Requirements for the top bearing seat of a steering column, 400 a year:

- The column is a steel channel. Its two side walls are 3 mm thick and 196 mm apart over their outer faces. Their top edges slope at 21 degrees and are 92 mm long. The part closes the column there.
- Datum: 44.5 mm from the upper end of those sloping edges, on the centreline. A 15 mm shaft passes here, square to the slope.
- The shaft runs in a two-bolt flange bearing on the upper side. Its M6 screws are 53 mm apart, along the slope. No spanner reaches underneath.
- A rider who pushes himself up on the hand wheel loads the shaft with 500 N along its axis. A pull on the wheel brings 390 N across it.
- It sits inside a closed housing, dry.

The bearing needs a flat seat with threads in it, because nobody can hold a nut below. A 6 mm plate of S235 gives each M6 screw six turns of thread, and the laser cuts it in one pass before tapping.

The plate is 202 x 88 mm. It stands 3 mm past each side wall, which leaves a ledge for a fillet weld, and it fits within the 92 mm edges.

It works as a beam between the walls. With 500 N in the middle of a 193 mm span the moment is 24 N m. The weakest section runs through all three holes, where 56 mm of width remain, and sees 72 MPa. The cross pull lies in the plate's plane and hardly matters.

The centre hole is 20 mm, so the shaft never touches the plate and the bearing alone sets its position.

The model, in FreeCAD:

```python
"""Head plate.

The origin lies on the shaft's axis in the upper face, 6 mm above the datum on the walls' edges; y runs down the slope.
"""

import FreeCAD as App
import Part
from FreeCAD import Vector


def oblong(wide, high, thick, radius):
    """A plate centred on the origin, its upper face at z = 0, with rounded corners."""
    box = Part.makeBox(wide, high, thick, Vector(-wide / 2, -high / 2, -thick))
    corners = [e for e in box.Edges if e.BoundBox.ZLength > thick / 2]
    return box.makeFillet(radius, corners)


def discs(diameter, thick, *spots):
    return [Part.makeCylinder(diameter / 2, thick, Vector(u, v, -thick)) for u, v in spots or [(0, 0)]]


SHAFT_D = 15
FLANGE_BOLTS = [(0, -26.5), (0, 26.5)]  # KFL002
SUPPORT_HALF = 98
SHELF_T = 6

plate = oblong(2 * SUPPORT_HALF + 6, 88, SHELF_T, 5)
plate = plate.cut(discs(SHAFT_D + 5, SHELF_T) + discs(6, SHELF_T, *FLANGE_BOLTS))

result = plate
Part.show(result)
```
